The brake cable of a servo motor enters through a 6 mm hole in the top of an aluminium housing, under a plastic cover. Please design the seal for this entry. It keeps splashes out and protects two thin wires from the hole's edge.

Positions are from the cover's mouth, on the metal, with y running inward.
- Hole: centred at y = 10. The wall is about 2.8 mm thick up to y = 11 and 2.1 mm beyond, and brake parts lie right behind it. From y = 11.5 on there is a plate, with a notch 7 mm wide under the hole, whose floor lies 7.6 mm below the top of the metal. Up to y = 8 there is the armature, whose rim lies 3.9 mm below the top of the metal. Once through the wall, the wires turn back toward the mouth.
- Cover: it leaves a recess 12.4 mm wide and 1.2 mm high, pressed down as far as y = 13.8. Its mouth is an arch, 9 mm wide and 3.2 mm deep, with legs leaning 3°, round an axis 7 mm up.
- Jacket: 5 mm across. The wires are 1 mm each.

The seal is put in place before the cover is screwed down. The housing runs at up to about 100 °C. 20,000 a year.

The cover presses downward only, so the seal has to turn that push into a grip on the cable. A block at the mouth does this. It is 3 mm long and 0.35 mm oversize on each side of the arch, with a 4.7 mm hole for the 5 mm jacket. As the cover comes down, its leaning legs close the block round the jacket.

The block stands on a gasket 12 mm wide, 14 mm long and 1.5 mm thick. The recess squeezes it to 1.2 mm, which closes the way round the hole.

A collar with a 0.8 mm wall reaches down into the hole and leaves 4.4 mm for the two wires. It is 3.3 mm long (`BRAKE_COLLAR_L`). A collar of 2 mm would leave the last 0.8 mm or so of the hole unlined in the thick part of the wall, just where the wires turn back toward the mouth. At 3.3 mm it reaches past the edge all round, stays 0.9 mm from the sides of the plate's notch, and clears the armature's rim by 0.6 mm.

Silicone takes the 100 °C and stays soft. The piece is pressed in one shot, with a sliding pin that forms the cable's hole.

The part in FreeCAD (millimetres):

```python
"""Brake seal."""

import math

import FreeCAD as App
import Part
from FreeCAD import Vector

OUTLET_AXIS = 7
HOOD_L = 14
OUTLET_HOLE_Y, OUTLET_HOLE_D = 10, 6
TUNNEL_W = 9
MOULD_DRAFT = 1
SHUT_OFF = 3  # degrees: the block's sides lean like the legs of the cover's mouth
GASKET_W = 12
GASKET_T = 1.5
GRIP_SQUEEZE = 0.35
GRIP_L, JACKET_GRIP = 3, 0.3  # a seal's hole is so much smaller than its lead
COLLAR_WALL = 0.8
BRAKE_COLLAR_L = 3.3  # past the hole's inner edge, over which the wires turn, and short of the armature
BRAKE_D = 5


def slope(degrees):
    return math.tan(math.radians(degrees))


def polar(r, degrees):
    return (r * math.cos(math.radians(degrees)), r * math.sin(math.radians(degrees)))


def arch(width, axis, y, lean=MOULD_DRAFT):
    """An arch that stands on z = 0 at y, with leaning legs that run into a round top about the cable's axis."""
    x, rise = polar(width / 2, lean)
    spring = axis + rise
    foot = x + spring * slope(lean)
    right, left = Vector(x, y, spring), Vector(-x, y, spring)
    legs = Part.makePolygon([right, Vector(foot, y, 0), Vector(-foot, y, 0), left])
    top = Part.Arc(left, Vector(0, y, axis + width / 2), right).toShape()
    return Part.Face(Part.Wire(legs.Edges + [top]))


axis = OUTLET_AXIS
cable = BRAKE_D
collar = BRAKE_COLLAR_L
outlet = Vector(0, OUTLET_HOLE_Y, -collar)

gasket = Part.makeBox(GASKET_W, HOOD_L, GASKET_T, Vector(-GASKET_W / 2, 0, 0))
block = arch(TUNNEL_W + 2 * GRIP_SQUEEZE, axis, 0, SHUT_OFF).extrude(Vector(0, GRIP_L, 0))
grip = Part.makeCylinder((cable - JACKET_GRIP) / 2, GRIP_L, Vector(0, 0, axis), Vector(0, 1, 0))
sleeve = Part.makeCylinder(OUTLET_HOLE_D / 2, collar, outlet)
bore = Part.makeCylinder(OUTLET_HOLE_D / 2 - COLLAR_WALL, collar + GASKET_T, outlet)

seal = gasket.fuse(block).cut(grip).fuse(sleeve).cut(bore)

result = seal.removeSplitter()
Part.show(result)
```
